An SFP fibre module has a cast tray that needs closing on its belly and sides. The closing part must also ground the module to its cage and spring its latch lever. Millimetres: x forward from the cage stop, z from the label face.

- Outside 13.55 x 8.55, from x -47.5 to just behind the stop. Cage inside: 14 wide.
- Tray: 13.15 wide, belly at z 8.3. It goes on from the rear and seats on 45° pillar faces that slope down rearwards from x -35.9.
- Tray notches at x -18.8, z 2.7, sloping in at 45° and narrowing to 1.1, for locking.
- Belly open behind x -37.1 for the host connector.
- Latch post, 1.9 wide, rises through the belly from x -4.2 to -2.6 and sinks.
- Lever's crown at x 3.4, z 9.95, to be pressed down. It tips 13° front-up about x 1.6, z 8.9, between hooks 11.0 apart.
- Close the radio gap at the cage mouth.
- 200,000 a year.

Closing, grounding and springing can share one piece if it is spring strip, so I use 0.15 stainless 301 from a progressive die. Inside bend radii are 0.6, and 0.9 where the latch tongue bends along the grain.

Three fingers a side, 1.7 wide, flare to 14.4 over their crests. A 14 cage presses each in by 0.2, and their tips turn inward so they do not catch.

The tongue climbs from the belly's front edge on a 5.2 neck and lies on the lever's crown. Its T-shaped end is 10.8 wide, so it passes between the hooks with 0.1 to spare a side. A trapezoid window leaves the post room to sink.

At the rear a 45° lip seats on the pillars and sets the position. One 1.2 tab a side is then bent into its notch, where it wedges. Flanges of 1.8 fold under the label side and hold the sleeve on the tray. The belly also has a round hole, and each wall a small window and a slit at the rear.

CAD program (CadQuery, mm):

```python
"""Cover. A sleeve that slides on from the rear. locked: with its tabs bent into the body's notches."""

from math import cos, radians, sin, tan
import cadquery as cq

WIDTH, HEIGHT, REAR = 13.55, 8.55, -47.5
SHEET = 0.15
BEND_R, TONGUE_R = 4 * SHEET, 6 * SHEET  # the least that spring strip bears across and along its grain
OUTER_R = BEND_R + SHEET
COVER_FRONT, FLANGE = -0.4, 1.8
STEP_X, STEP_Z, WALL_Z, CORNER_R = -45.6, 5.0, 7.5, 0.5
LIP_X, LIP_LENGTH, LIP_ANGLE, LIP_WIDTH, LIP_NOTCH = -35.9, 1.4, 45, 11.8, 1.1
BELLY_REAR = LIP_X + 0.4
HOLE_X, HOLE_D = -34.7, 1.4
VENT_X, VENT_LENGTH, SLIT_Z, SLIT = -33.95, 1.7, 6.1, 0.4
VENT_Z = 7.3  # the window runs right through the fold
TAB_X, TAB_Z, TAB_ROOT, TAB_WIDTH, TAB_LENGTH, TAB_ANGLE = -18.8, 2.7, 2.4, 1.2, 1.2, 45
FINGER_ROOT, FINGER_CREST, FINGER_TIP, FINGER_PITCH = -2.9, -0.5, 0, 2.1
FINGER_ANGLE, FINGER_TURN = 11, 25  # flared to press on the cage's walls, and turned in at the tip
FINGER_ZS = [HEIGHT / 2 + i * FINGER_PITCH for i in (-1, 0, 1)]
FINGER_WIDTH = FINGER_PITCH - SLIT
WINDOW, WINDOW_R = [(-4.6, 0.65), (-4.6, -0.65), (-2.0, -1.4), (-2.0, 1.4)], 0.2
RAMP_X, RAMP_ANGLE, TONGUE_Z, NECK_WIDTH = 0.1, 48, 10.1, 5.2
KNEE_X = RAMP_X + (TONGUE_Z - HEIGHT) / tan(radians(RAMP_ANGLE))
TEE_REAR, TEE_FRONT, TEE_WIDTH, TEE_REAR_R, TEE_FRONT_R = 3.8, 6.4, 10.8, 0.3, 0.7
BOTH_SIDES = (1, -1)


def left(run):
    """Half the sheet's thickness, to the left of a unit direction."""
    return cq.Vector(-run.y, run.x) * (SHEET / 2)


def bent_sheet(plane, points, radius=BEND_R):
    """The section of bent strip whose middle line runs through the points."""
    path = [cq.Vector(*p) for p in points]
    middle_r = radius + SHEET / 2
    first = path[0] - left((path[1] - path[0]).normalized())
    outline = plane.moveTo(first.x, first.y)
    # Up one side of the strip and back down the other
    for side in (path, path[::-1]):
        runs = [(b - a).normalized() for a, b in zip(side, side[1:])]
        start, end = side[0] + left(runs[0]), side[-1] + left(runs[-1])
        outline = outline.lineTo(start.x, start.y)
        for corner, a, b in zip(side[1:], runs, runs[1:]):
            half_turn = a.getAngle(b) / 2
            reach = middle_r * tan(half_turn)
            bend_start = corner - a * reach + left(a)
            bend_middle = corner + (b - a).normalized() * (middle_r / cos(half_turn) - middle_r) + left((a + b).normalized())
            bend_end = corner + b * reach + left(b)
            outline = outline.lineTo(bend_start.x, bend_start.y).threePointArc(bend_middle, bend_end)
        outline = outline.lineTo(end.x, end.y)
    return outline.close()


locked = True

half, wall_y, belly_z = WIDTH / 2, (WIDTH - SHEET) / 2, HEIGHT - SHEET / 2

# Belly, walls and flanges
foot = [(half - FLANGE, SHEET / 2), (wall_y, SHEET / 2)]
section = [*foot, (wall_y, belly_z), (-wall_y, belly_z), *[(-y, z) for y, z in foot[::-1]]]
cover = bent_sheet(cq.Workplane("YZ", origin=(REAR, 0, 0)), section).extrude(COVER_FRONT - REAR)

# Opening for the host's connector, and the lip over it
opening = (
    cq.Workplane("XZ", origin=(0, WIDTH, 0))
    .polyline([(REAR, STEP_Z - 1), (REAR, STEP_Z), (STEP_X, STEP_Z), (STEP_X, WALL_Z), (BELLY_REAR, WALL_Z),
               (BELLY_REAR, HEIGHT + 1), (REAR - 1, HEIGHT + 1), (REAR - 1, STEP_Z - 1)])
    .close()
    .extrude(2 * WIDTH)
    .edges(cq.selectors.BoxSelector((REAR - 0.1, -1, STEP_Z - 0.1), (STEP_X + 0.1, 1, WALL_Z + 0.1)))
    .fillet(CORNER_R)
)
lip_end = (LIP_X - LIP_LENGTH * cos(radians(LIP_ANGLE)), belly_z - LIP_LENGTH * sin(radians(LIP_ANGLE)))
lip = bent_sheet(cq.Workplane("XZ"), [(LIP_X + 0.5, belly_z), (LIP_X, belly_z), lip_end]).extrude(LIP_WIDTH / 2, both=True)
lip_notch = (
    cq.Workplane("XY")
    .cylinder(2 * SHEET, LIP_NOTCH / 2)
    .rotate((0, 0, 0), (0, 1, 0), -LIP_ANGLE)
    .translate((lip_end[0], 0, lip_end[1]))
)
cover = cover.cut(opening).union(lip).cut(lip_notch)

# T-shaped tongue: the latch spring, drawn as it sits on the rocker
tongue_z = TONGUE_Z - SHEET / 2
tongue = bent_sheet(
    cq.Workplane("XZ"),
    [(COVER_FRONT - 0.5, belly_z), (RAMP_X, belly_z), (KNEE_X, tongue_z), (TEE_REAR, tongue_z)],
    TONGUE_R,
).extrude(NECK_WIDTH / 2, both=True)
neck = cq.Workplane("XY", origin=(TEE_REAR - 0.5, 0, tongue_z)).box(1, NECK_WIDTH, SHEET)
tee = (
    cq.Workplane("XY", origin=((TEE_REAR + TEE_FRONT) / 2, 0, tongue_z))
    .box(TEE_FRONT - TEE_REAR, TEE_WIDTH, SHEET)
    .edges("|Z and >X").fillet(TEE_FRONT_R)
    .edges("|Z and <X").fillet(TEE_REAR_R)
    .union(neck)
    .edges("|Z")
    .edges(cq.selectors.BoxSelector((TEE_REAR - 0.1, -NECK_WIDTH / 2 - 0.1, TONGUE_Z - 1),
                                    (TEE_REAR + 0.1, NECK_WIDTH / 2 + 0.1, TONGUE_Z + 1)))
    .fillet(CORNER_R)
)
cover = cover.union(tongue).union(tee)

# Post window and round hole in the belly
belly = cq.Workplane("XY", origin=(0, 0, HEIGHT))
window = belly.polyline(WINDOW).close().extrude(-SHEET).edges("|Z").fillet(WINDOW_R)
hole = cq.Workplane("XY", origin=(HOLE_X, 0, HEIGHT)).circle(HOLE_D / 2).extrude(-SHEET)
cover = cover.cut(window).cut(hole)

# Openings in the walls
slits = cq.Workplane("XY", origin=(VENT_X, 0, SLIT_Z)).box(VENT_LENGTH, 2 * WIDTH, SLIT)
tab_openings = cq.Workplane("XY", origin=(TAB_X, 0, TAB_ROOT)).box(
    TAB_WIDTH + 2 * SLIT, 2 * WIDTH, TAB_Z + TAB_LENGTH + SLIT - TAB_ROOT, centered=(True, True, False)
)
finger_openings = cq.Workplane("XY", origin=(FINGER_ROOT, 0, HEIGHT / 2)).box(
    -FINGER_ROOT, 2 * WIDTH, 3 * FINGER_PITCH + SLIT, centered=(False, True, True)
)
vents = (
    cq.Workplane("XY", origin=(0, 0, VENT_Z))
    .pushPoints([(VENT_X, half), (VENT_X, -half)])
    .box(VENT_LENGTH, 2 * OUTER_R, HEIGHT - VENT_Z, centered=(True, True, False))
)
cover = cover.cut(slits).cut(tab_openings).cut(finger_openings).cut(vents)

# Locking tabs and grounding fingers
crest_y = wall_y + (FINGER_CREST - FINGER_ROOT - SHEET) * tan(radians(FINGER_ANGLE))
tip_y = crest_y - (FINGER_TIP - FINGER_CREST) * tan(radians(FINGER_TURN - FINGER_ANGLE))
finger = [(FINGER_ROOT - 0.5, wall_y), (FINGER_ROOT + SHEET, wall_y), (FINGER_CREST, crest_y), (FINGER_TIP, tip_y)]
for s in BOTH_SIDES:
    if locked:
        tip = (s * (wall_y - TAB_LENGTH * sin(radians(TAB_ANGLE))), TAB_Z + TAB_LENGTH * cos(radians(TAB_ANGLE)))
        tab = bent_sheet(
            cq.Workplane("YZ", origin=(TAB_X, 0, 0)), [(s * wall_y, TAB_Z - 0.5), (s * wall_y, TAB_Z), tip]
        ).extrude(TAB_WIDTH / 2, both=True)
    else:
        tab = cq.Workplane("XY", origin=(TAB_X, s * wall_y, TAB_Z - 0.5)).box(
            TAB_WIDTH, SHEET, TAB_LENGTH + 0.5, centered=(True, True, False)
        )
    cover = cover.union(tab)
    for z in FINGER_ZS:
        cover = cover.union(
            bent_sheet(cq.Workplane("XY", origin=(0, 0, z)), [(x, s * y) for x, y in finger])
            .extrude(FINGER_WIDTH / 2, both=True)
        )

result = cover
```
